This piece sits between reducer and housing in a robot's wrist joint, holds the motor shaft's front bearing, and keeps grease out of the motor. Take z = 0 at the housing's shoulder, positive toward the motor.

- Aluminium housing: bore Ø70 H6 in front of the shoulder, Ø52 behind it. The windings start at z = 7.5.
- Reducer: Ø70, rear face at z = -3. An O-ring 57.5 × 0.6 in that face seals on this piece, inside the screws. Its hollow is Ø35, free as far as z = -12. Eight M3 screws on Ø64 pass through into the housing, the first at 22.5°.
- Shaft Ø20: bearing 20 × 32 × 7 from z = -1 to 6, and in front of it a lip seal 20 × 28 × 4. For the Ø52 bore there is an O-ring 49.5 × 1.5.

The reducer's peak torque is 36 N m, and a spring pushes the bearing forward with 117 N. Reducer and shaft must stay concentric, also when warm. 2,000 a year.

Concentricity decides the shape. Rim, bearing seat and seal seat can all be turned from the motor side in one chucking. 6061-T6 expands like an aluminium housing, so the fit holds when warm.

The rim is Ø69.99 and 3 mm thick, and shares the reducer's bore with 0.01 of play. Eight 3.4 mm holes let the reducer's screws clamp it, so it needs none of its own.

The bearing seat is Ø32.02, a close bonded fit. Its shoulder narrows to Ø28 and takes the 117 N. The same Ø28 bore runs on 5 mm for the seal, which leaves 1 mm between seal and bearing, and a lip of Ø22 stops the seal in front. This nose is Ø33, 1 mm clear of the reducer's hollow all round, and ends at z = -7.5.

Behind the rim a Ø51.8 spigot, 6 mm long, carries the O-ring in a 2 mm groove. The 1.25 mm from groove floor to bore squeezes the cord by a sixth.

The model, in build123d:

```python
"""Adapter plate 14."""

import math
from dataclasses import dataclass
from build123d import *

EDGE = 0.5  # lead-in chamfer
CENTRED = 0.01  # play of the reducer and of the two bearing plates in the housing's H6 bores, which are warmed for fitting
RING_BOND = 0.02
DRAFT = 1.5  # degrees, on slides and mould walls
G18 = 9.728  # ISO 228 G1/8
PITCH = {2: 0.4, 2.5: 0.45, 3: 0.5, 4: 0.7, 5: 0.8, 6: 1, 8: 1.25, 10: 1.5, 20: 1.5, G18: 0.907}
CLEAR = {2.5: 2.9, 3: 3.4, 4: 4.5, 5: 5.5, 6: 6.6, 8: 9, 10: 11}
BAND_WALL = 1.5
SLIDE_PLAY = 0.2
SLANT = 13  # of the rim under the cap
WELL_DEPTH = 9
SLIDE_WALL = 1  # of a sliding ring that lies under its band, with its play
SPIGOT, ADAPTER_SPIGOT = 1.5, 6  # of the flange in the circular spline, of the adapter in the stator bore
CORD_GROOVE = 2
CORD_DEPTH = 1.25
PCB = 1.6
SHIM, CONE_LEFT = 0.5, 0.25  # under the brake's disc springs; the cone that is left in them as fitted
RING_GAP = 1


def slope(length, angle=DRAFT):
    return length * math.tan(math.radians(angle))


@dataclass(frozen=True)
class Stack:
    """Shaft line, brake, encoders and board, shared by two module sizes. Heights count from the rear plate"""
    name: str
    bearing: tuple  # number, bore, outside, width
    tube_bearing: tuple
    seal: tuple  # outside, width
    tip: tuple  # the motor shaft's front tip; outside and width of the seal on it
    end: float  # under the wave generator and the encoder ring
    seat: float  # under the rotor
    bore: float
    cam_length: float
    keeper: tuple  # the wave generator's retaining ring: groove diameter, groove width and edge to DIN 471, thickness, radial wall
    preload: tuple  # wave washer: bore, thickness, height as fitted, free height
    tube: float
    tube_bore: float
    hub: float
    plate: float  # rear plate, without its spigot
    spigot: float
    star: tuple  # root and tip diameter, height, thickness, width of a lug
    disc: float  # thickness of the bronze friction discs
    washers: tuple  # disc springs: outside, bore, thickness, free height
    shim: float  # outside, DIN 988
    clip: tuple  # groove diameter, groove width, thickness: DIN 471
    pin: tuple  # radius of its place, stem, head, head thickness, bore
    guide: tuple  # the pin's bush: outside, length
    spring: tuple  # wire, outside, active coils, fitted length, free length
    coil: tuple  # solenoid: width, height of its underside, radius and spacing of its screws, its own height, newtons at pull-in
    ring: tuple  # encoder rings: outside, thickness
    spacers: tuple  # circle, lower, upper
    lead: tuple  # motor lead: radius of its place, diameter
    board: tuple  # outside, width of the wire notch
    wire: float  # power wire
    feed: float  # the thinner one that leaves the fused outlet
    poles: tuple  # y of the terminals: 48 V, 0 V and the two of CAN
    plug: tuple  # in-line connector: length of each half, width, height, amperes


WRIST = Stack("small", ("6804", 20, 32, 7), ("6700", 10, 15, 4), seal=(28, 4), tip=(15, 21, 3), end=18, seat=23, bore=13, cam_length=12,
              keeper=(17, 1.3, 1.5, 1.2, 1.7), preload=(27, 0.4, 1, 1.8), tube=12, tube_bore=8, hub=28, plate=7, spigot=2,
              star=(28, 37, 3, 1.8, 5), disc=1, washers=(31.7, 20.4, 0.4, 1.1), shim=28, clip=(19, 1.3, 1.2),
              pin=(20.5, 4, 7.6, 1.6, 2.35), guide=(7, 8), spring=(0.25, 2.2, 16, 7, 11.5), coil=(11, 6.5, 29, 14, 10, 2),
              ring=(26, 3), spacers=(56, 12, 6), lead=(21.5, 3), board=(68, 14), wire=2, feed=1.4, poles=(-5.5, -2, 3.5, 5.5), plug=(13, 14, 5.5, 15))


@dataclass(eq=False)
class Module:
    size: int
    stack: Stack
    barrel: float  # outside of the housing
    neck: float  # outside of its output end and of its port
    front: float  # origin to the front edge
    port: float  # origin to the port's rim
    rim: float  # origin to the middle of the slanted rim
    top: float  # origin to the top of the cap
    wall: float
    blend: float
    cap_wall: float
    bolt: float  # thread of the coupling and reducer screws
    coupling: tuple  # flange diameter, thickness, screw circle, places on it, screw length, keyhole eye, twist
    gap: float  # behind the flange, for the washer and a standard open-end spanner: 5 thick for M5, else 4
    gear: tuple  # reducer: outside, length, length of its fixed part, brim, screw circle, screws, screw length
    spline: tuple  # circular spline: outside, bore, screw circle, screws, screw length
    seal: tuple  # on the circular spline: outside, width
    cord: float  # of the O-rings in the reducer's faces
    brake_springs: int  # nested disc springs
    adapter: float
    bulkhead: float
    motor: tuple  # stator, rotor, stack length, end windings
    post: tuple  # circle, thread, length
    torque: tuple  # N m at the output: average limit, repeated peak
    watts: int  # at the joint's top speed; through a reducer of 75% this covers the average limit
    grams: tuple  # reducer, motor
    crown: float = 0  # rise of the cap's top, from its edge radius to its middle
    skirt: float = 0  # how far the housing's front edge reaches over the nose ring

    def __post_init__(self):
        s = self.stack
        self.flange, self.thick, self.circle, self.places, self.bolt_length, self.eye, self.twist = self.coupling
        self.floor = self.port - self.thick  # x of the port's mating face
        self.land = self.neck - 2 * BAND_WALL  # under the bands
        self.slide_land = self.land - (2 * SLIDE_WALL if self.skirt else 0)  # under the sliding ring
        self.mouth = self.skirt - self.front  # z at which the reducer's seat begins
        self.seam = 2 * self.gap + 0.5 - self.skirt  # from the front edge to the next rim
        self.slide = self.gap + 0.7  # widths of the sliding ring, of its band, and of the band on an arm's end
        self.band = self.slide if self.skirt else self.seam - self.slide - SLIDE_PLAY
        self.arm_band = self.gap + 3
        self.face = -self.front - self.seam - self.thick  # z of the output flange's mating face
        self.nose = -self.front - self.seam + self.gap
        self.gear_front = self.nose + 1
        self.gear_back = self.gear_front + self.gear[1]
        self.gear_ring = self.gear_back - self.gear[2]
        self.shoulder = self.gear_back + self.adapter
        self.adapter_back = self.shoulder + ADAPTER_SPIGOT
        self.cam = self.gear_front + SPIGOT + 1  # front of the wave generator
        self.keeper = self.cam + s.keeper[2]  # front of its retaining ring
        self.tip = self.gear_front + SPIGOT - s.tip[2]  # front of the shaft, and floor of its seal's seat in the flange
        self.notch = self.top - (WELL_DEPTH if self.crown else self.post[1])  # under the heads of the cap's screws
        self.deck = self.notch - self.cap_wall - self.post[2]  # back of the rear plate
        self.seat = self.deck - s.plate
        self.pilot = self.motor[0] - s.spigot  # bore behind the stator's shoulder
        self.stator_back = self.seat - s.spigot - 1.5 - self.motor[3]
        self.stator_front = self.stator_back - self.motor[2]
        self.sleeve = self.motor[0] + 2 * self.wall
        self.peak = self.rim + slope(self.barrel / 2, SLANT)
        self.room = round(self.barrel - 2 * self.wall - 2 * slope(self.peak - self.seat) - 0.5, 1)  # over the rear plate's seat
        self.head = self.deck + s.spacers[1]
        self.board = self.head + PCB + s.spacers[2]
        self.motor_ring = self.head - RING_GAP - s.ring[1]
        self.tube_end = self.head + PCB + RING_GAP + s.ring[1] + 0.5
        self.springs = self.deck + s.star[2] - s.disc - self.brake_springs * s.washers[2] - CONE_LEFT  # under the disc springs
        self.clips = (self.springs - SHIM - s.clip[2], self.deck + s.star[2] + s.star[3] + s.disc)
        self.way = (self.sleeve + self.room + 1) / 4  # radius at which the wires pass the motor


SIZE14 = Module(14, WRIST, barrel=78, neck=76, front=47.5, port=49, rim=35, top=63, wall=3, blend=3.5, cap_wall=2, bolt=3,
                coupling=(70, 5, 61, 12, 10, 7, 11), gap=5, gear=(70, 23.5, 16.5, 2.4, 64, 8, 30), spline=(50, 37, 44, 8, 12), seal=(58, 4),
                cord=0.6, brake_springs=1, adapter=3, bulkhead=7, motor=(52, 33, 18, 6), post=(61, 3, 25), torque=(14, 36), watts=150, grams=(410, 230),
                crown=2, skirt=4.5)
FLIP = Rot(180, 0, 0)


def lift(z):
    return Pos(0, 0, z)


def turn(angle):
    return Rot(0, 0, angle)


def around(diameter, count, z=0, start=0, down=False):
    """Places on a circle; their z points out of the material."""
    return [turn(start + k * 360 / count) * Pos(diameter / 2, 0, z) * (FLIP if down else Pos()) for k in range(count)]


def outline(outside, inside=None):
    """The closed half section (r, z) of a round piece, from its corners (diameter, z, chamfer), each side in rising z."""
    inside = inside or [(0, outside[0][1]), (0, outside[-1][1])]
    corners = [*outside, *reversed(inside)]
    spots = [Vector(c[0] / 2, c[1]) for c in corners]
    points = []
    for k, (corner, spot) in enumerate(zip(corners, spots)):
        if len(corner) == 2:
            points.append(spot)
        else:
            points += [spot + (other - spot).normalized() * corner[2] for other in (spots[k - 1], spots[(k + 1) % len(spots)])]
    return [(p.X, p.Y) for p in points]


def half(points):
    """A half section as a sketch to revolve about z."""
    with BuildSketch(Plane.XZ) as sketch:
        Polygon(*points, align=None)
    return sketch.sketch


@dataclass
class Holes:
    """Like holes. With tap, d is the thread and depth its length; seat is a counterbore (diameter, depth), sink a countersink; flat has no point."""
    at: list
    d: float
    depth: float
    tap: bool = False
    through: bool = False
    ream: bool = False
    seat: tuple = None
    sink: float = 0
    pitch: float = 0
    flat: bool = False

    def __post_init__(self):
        self.pitch = (self.pitch or PITCH[self.d]) if self.tap else 0
        self.core = round(self.d - self.pitch + 0.001, 2 if self.d <= 3 else 1) if self.tap else round(self.d - (0.2 if self.d < 13 else 0.5) * self.ream, 1)
        self.drilled = self.depth + (0 if self.through else 2 * self.pitch + self.ream)

    def heads(self):
        """Where the screws' heads bear."""
        return [place * lift(-self.seat[1] if self.seat else 0) for place in self.at]

    def cutter(self):
        corners = [(0, -self.drilled - (0 if self.through or self.flat else slope(self.core / 2, 20))), (self.core, -self.drilled), (self.core, -self.depth), (self.d, -self.depth)]
        if self.through:
            del corners[1:3]
        if self.seat:
            corners += [(self.d, -self.seat[1]), (self.seat[0], -self.seat[1]), (self.seat[0], 0)]
        else:
            corners += [(self.d, (self.d - self.sink) / 2), (self.sink, 0)] if self.sink else [(self.d, 0)]
        with BuildPart() as tool:
            revolve(half([(d / 2, z) for d, z in dict.fromkeys([*corners, (0, 0)])]), Axis.Z)
        return tool.part


def drill(*patterns):
    """Cuts holes in the part being built."""
    for holes in patterns:
        cutter = holes.cutter()
        add([place * cutter for place in holes.at], mode=Mode.SUBTRACT)


def cord_height(m):
    return m.shoulder + ADAPTER_SPIGOT / 2


def adapter_outline(m):
    """Holds the shaft seal and the front bearing, whose outer ring is bonded against the shoulder with a retaining compound for 150 C.
    Its rim shares one bore with the reducer, which centres the wave generator within 0.02.
    Heights count from the joint's origin: the housing's shoulder, z = 0 in the brief, lies here at z = -21"""
    s = m.stack
    _, journal, outer, width = s.bearing
    seal_floor = m.adapter_back - width - 1 - s.seal[1]
    hub, spigot, groove = min(m.spline[1] - 4, s.seal[0] + 14), m.motor[0] - 0.2, m.motor[0] - 2 * CORD_DEPTH
    a, b = cord_height(m) - CORD_GROOVE / 2, cord_height(m) + CORD_GROOVE / 2
    return outline([(hub, seal_floor - 1.5, EDGE), (hub, m.gear_back), (m.gear[0] - CENTRED, m.gear_back, 0.3), (m.gear[0] - CENTRED, m.shoulder, EDGE), (spigot, m.shoulder),
                    (spigot, a), (groove, a), (groove, b), (spigot, b), (spigot, m.adapter_back, EDGE)],
                   [(journal + 2, seal_floor - 1.5), (journal + 2, seal_floor), (s.seal[0], seal_floor), (s.seal[0], m.adapter_back - width, 0.3),
                    (outer + RING_BOND, m.adapter_back - width), (outer + RING_BOND, m.adapter_back, EDGE)])


def adapter_holes(m):
    return [Holes(around(m.gear[4], m.gear[5], m.gear_back, 180 / m.gear[5], down=True), CLEAR[m.bolt], m.adapter, through=True)]


m = SIZE14

with BuildPart() as plate:
    revolve(half(adapter_outline(m)), Axis.Z)
    drill(*adapter_holes(m))

result = plate.part
```
